Fence panels round a pallet changer are 1,816 mm high, and their 3 mm wire mesh would flutter if held only at its edges. A crossbar near mid-height is to support it.

The bar fits between two 30 mm square uprights with 1,170 mm between their inner faces. The mesh lies on the frame's outer face and must touch the bar along its length, so that it can be welded there. The bar carries its share of about 10 kg of mesh and, on two of the three panels, of up to 6 kg of control stations and their plates on the mesh. It must also stand a person leaning on the fence, and helps to keep the uprights parallel. It must not stand out behind the frame, where panels are stacked for transport. Three panels of this width per machine need 120 bars a year, for indoor use.

The bar must touch the mesh in front and stay within the frame behind, so it may be no deeper than the uprights. At their full depth it comes flush by itself when the frame is welded lying flat. I use square tube, 30 × 30 × 2 mm, in S235. Flat bar would be cheaper to cut and could touch the mesh as well, but it would bend more easily and would do less to hold the uprights square.

Both ends are sawn square at 1,170 mm and butt against the flat sides of the uprights. The welds close them, so neither mitres nor caps are needed. The load is too small to govern the wall: 500 N from a person leaning at mid-length gives 500 × 1,170 / 4 = 146,000 N mm, which on a section modulus of about 1,800 mm³ is some 80 MPa, against a yield of 235 MPa. 2 mm welds without burning through. No holes are drilled. The bar is powder coated with the finished panel.

The model, in build123d:

```python
"""Short mid rail, drawn along z about its middle; in the panel it lies level."""

import math
from collections import namedtuple
from build123d import *

Section = namedtuple("Section", "kind w h wall", defaults=[0])
Cut = namedtuple("Cut", "section length start end", defaults=[0, 0])  # centre-line length, mitres in degrees
UP = (0, 0, 1)
RAIL = Section("box", 30, 30, 2)
SUNK_HEAD = 17.9  # ISO 10642 M8
DRILL_POINT = 0.3  # height of a 118 degree point, in diameters
LEAD_IN = 0.5
LONG_PANEL = 1650
SHORT_PANEL = 1230
DOORWAY = 860
DOOR_GAP = 10
NARROW_PANEL = 460
DOOR_WIDTH = DOORWAY - 2 * DOOR_GAP
LONG_MID_RAIL, SHORT_MID_RAIL, NARROW_MID_RAIL, DOOR_MID_RAIL = (Cut(RAIL, w - 2 * RAIL.w) for w in (LONG_PANEL, SHORT_PANEL, NARROW_PANEL, DOOR_WIDTH))


def at(origin, z_dir=UP, x_dir=None):
    return Location(Plane(origin, x_dir=x_dir, z_dir=z_dir))


ON_BASE = (Align.CENTER, Align.CENTER, Align.MIN)


def pilot_depth(bore):
    """How deep the tap drill's full diameter goes in a blind hole."""
    return bore.depth + 3 * bore.pitch


def drill(bores):
    """Cuts the holes into the piece that is being built."""
    for bore in bores:
        with Locations(at(bore.at, bore.way)):
            Cylinder(bore.d / 2, bore.depth, align=ON_BASE, mode=Mode.SUBTRACT)
            if bore.kind == "sunk":
                Cone(SUNK_HEAD / 2, 0, SUNK_HEAD / 2, align=ON_BASE, mode=Mode.SUBTRACT)
            if bore.kind == "reamed":
                for z, turn in ((0, 0), (bore.depth, 180)):
                    with Locations(Pos(0, 0, z) * Rot(turn, 0, 0)):
                        Cone(bore.d / 2 + LEAD_IN, bore.d / 2, LEAD_IN, align=ON_BASE, mode=Mode.SUBTRACT)
            if bore.kind == "blind":
                core = bore.d - bore.pitch
                Cylinder(core / 2, pilot_depth(bore), align=ON_BASE, mode=Mode.SUBTRACT)
                with Locations((0, 0, pilot_depth(bore))):
                    Cone(core / 2, 0, DRILL_POINT * core, align=ON_BASE, mode=Mode.SUBTRACT)


def corner_radius(section):
    return 2 * section.wall


cut = SHORT_MID_RAIL
bores = ()
start_bevel = 0

kind, w, h, wall = cut.section
with BuildPart() as piece:
    with BuildSketch():
        if kind == "box":
            RectangleRounded(w, h, corner_radius(cut.section))
            RectangleRounded(w - 2 * wall, h - 2 * wall, corner_radius(cut.section) - wall, mode=Mode.SUBTRACT)
        else:
            Rectangle(w, h)
    extrude(amount=cut.length / 2 + 2 * w, both=True)
    for z, mitre, bevel, keep in ((-cut.length / 2, cut.start, start_bevel, Keep.TOP), (cut.length / 2, cut.end, 0, Keep.BOTTOM)):
        split(bisect_by=Plane((0, 0, z), z_dir=(-math.tan(math.radians(mitre)), -math.tan(math.radians(bevel)), 1)), keep=keep)
    drill(bores)

result = piece.part
```
